- Closes part of the gap between the end face of a swinging, water-driven vane and the flat side wall of its chamber.
- Slot in the vane's end face: curved, 24 mm centreline radius, 66 degrees long between the centres of its round ends. It is 3.2 mm wide at the mouth and 3.0 mm at 12 mm depth, where ribs stop the seal.
- The arc's centre lies 35.5 mm below the vane's axle.
- Gap from end face to ABS wall: 1.5 to 1.8 mm.
- About 5 kPa of suction acts across it. The vane swings 15 degrees each way, 600 times a minute.
- Sandy, chlorinated water, no grease. The owner replaces it, so it should fit either way round.
- 80,000 a year.

The seal must follow the wall yet never jam, so it lies loose and the suction draws it out. No spring is needed.

Acetal slides well on wet ABS, and a plain strip is a simple moulding. It is 2.5 mm thick in the middle and 2.4 mm at the edges, which leaves 0.6 mm in the slot's narrow part for sand. At 12 mm wide it can sink flush with the vane; pushed out across the full 1.8 mm, it still has 10 mm in the slot to guide it.

The tool parts across the middle, with draft to both edges. The strip is therefore the same from either side and can't be fitted the wrong way round. The gate sits on one round end, clear of the edges that seal.

The model, in build123d:

```python
"""Small seal."""

from math import cos, radians, sin
from build123d import *

DRAFT = 0.5
VANE_R = 24
VANE_DROP = 35.5
SEAL_ARCS = {"small": (0, 66), "large": (80, 180)}
SEAL_T = 2.5
SEAL_W = 12


def on_circle(r, angle):
    return Vector(r * cos(radians(angle)), r * sin(radians(angle)))


def steps(a, b, count):
    return [a + (b - a) * k / (count - 1) for k in range(count)]


def vane_arc(angles, width, z):
    """A curved strip with round ends, along the vane's slot. The vane's axle is the Z axis, and -Y is down."""
    with BuildSketch(Plane.XY.offset(z)) as strip:
        SlotArc(Edge.make_three_point_arc(*[Vector(0, -VANE_DROP) + on_circle(VANE_R, a) for a in steps(*angles, 3)]), width)
    face = strip.sketch.face()
    return face if face.normal_at().Z > 0 else -face


size = "small"

with BuildPart() as strip:
    extrude(vane_arc(SEAL_ARCS[size], SEAL_T, 0), SEAL_W / 2, both=True, taper=DRAFT)

result = strip.part
```
